Two plastic stirrers in a rice hopper each need a metal backbone that carries and turns them. x is measured along the axis from the hopper's middle.

1. Plastic with paddles will surround it between x -79 and 79 mm. It must be held against turning and sliding. Paddles stand every 28 mm.
2. Bushes of 10.2 mm bore carry it from 79.3 to 89.3 mm on both sides. They must slide off its ends by hand for washing.
3. A drive shaft's slot, 7 mm wide and 8.5 mm deep, begins at x 91 mm. The part drops into it sideways from above, without tools.
4. Torque is up to 6 N m at 30 rpm in one stirrer, and 4.8 N m at 38 rpm in the other.
5. It meets warm vinegared rice and daily washing.
6. Two go into each machine, so 4,800 a year.

Because the bushes must slide off both ends, nothing may be wider than the journals. That makes this a plain 10 mm bar, 188 mm long, with no shoulders, pins or clips. Bright 303 stainless bar needs no turning along its length, only facing and chamfering, and it drills well.

The drive end is milled to a tang 6 mm thick and 8 mm long. It has 0.5 mm of play on each side in the slot, so it drops in easily, and engages over 7 mm of its length. Taken as a 6 x 8 mm rectangle it sees about 93 MPa in torsion at 6 N m, against a shear yield near 140 MPa.

Five 4 mm cross holes at 28 mm spacing let the resin through and lock it both ways. They are drilled in a jig, parallel to the tang's flats. The full 10 mm section carries 31 MPa, which leaves room for the rise in stress at the holes.

The model, in build123d:

```python
"""Agitator core."""

import functools
from build123d import *

SHAFT_D = 10
ROD_PITCH = 28
CORE_ENDS, CORE_HOLE_D, TANG_W, TANG_L = (-90, 98), 4, 6, 8
CUT = Mode.SUBTRACT


def level(z):
    """The plane at height z: x, y; it faces up."""
    return Plane.XY.offset(z)


def round_corners(sketch, corners):
    """Rounds the open sketch's corners (x, y, radius)."""
    for x, y, radius in corners:
        fillet(sketch.vertices().sort_by_distance((x, y, 0))[0], radius)


def outline(*points):
    """A polygon; a third number rounds that corner."""
    area = sum(a[0] * b[1] - b[0] * a[1] for a, b in zip(points, points[1:] + points[:1]))
    with BuildSketch() as sketch:
        Polygon(*[p[:2] for p in (points if area > 0 else points[::-1])], align=None)
        round_corners(sketch, [p for p in points if len(p) > 2 and p[2] > 0])
    return sketch.face()


def discs(d, places=((0, 0),)):
    """A pattern of holes or pins."""
    with BuildSketch() as sketch:
        with Locations(*places):
            Circle(d / 2)
    return sketch.sketch


def profile(*points):
    """A (radius, z) half section, to be revolved round the z axis."""
    return Plane.XZ * outline(*points)


def block(x0, x1, y0, y1, z0, z1):
    with BuildPart(Plane(((x0 + x1) / 2, (y0 + y1) / 2, (z0 + z1) / 2))) as part:
        Box(abs(x1 - x0), abs(y1 - y0), abs(z1 - z0))
    return part.solid()


def turned(*points):
    """The (radius, z) profile swept round the z axis."""
    with BuildPart() as part:
        revolve(profile(*points))
    return part.solid()


CORE_HOLES = [(k - 2) * ROD_PITCH for k in range(5)]
CORE_PROFILE = [(0, CORE_ENDS[0]), (4.5, CORE_ENDS[0]), (5, CORE_ENDS[0] + 0.5), (5, CORE_ENDS[1] - 0.5), (4.5, CORE_ENDS[1]), (0, CORE_ENDS[1])]


@functools.cache
def make_agitator_core():
    """Nothing on it is wider than the bar, so that the bushes slide off by hand."""
    with BuildPart() as core:
        add(turned(*CORE_PROFILE).rotate(Axis.Y, 90))
        add([block(CORE_ENDS[1] - TANG_L, CORE_ENDS[1], side * TANG_W / 2, side * SHAFT_D, -SHAFT_D, SHAFT_D) for side in (-1, 1)], mode=CUT)
        extrude(level(-6) * discs(CORE_HOLE_D, [(x, 0) for x in CORE_HOLES]), 12, mode=CUT)  # the resin keys into these
    return core.part


result = make_agitator_core()
```
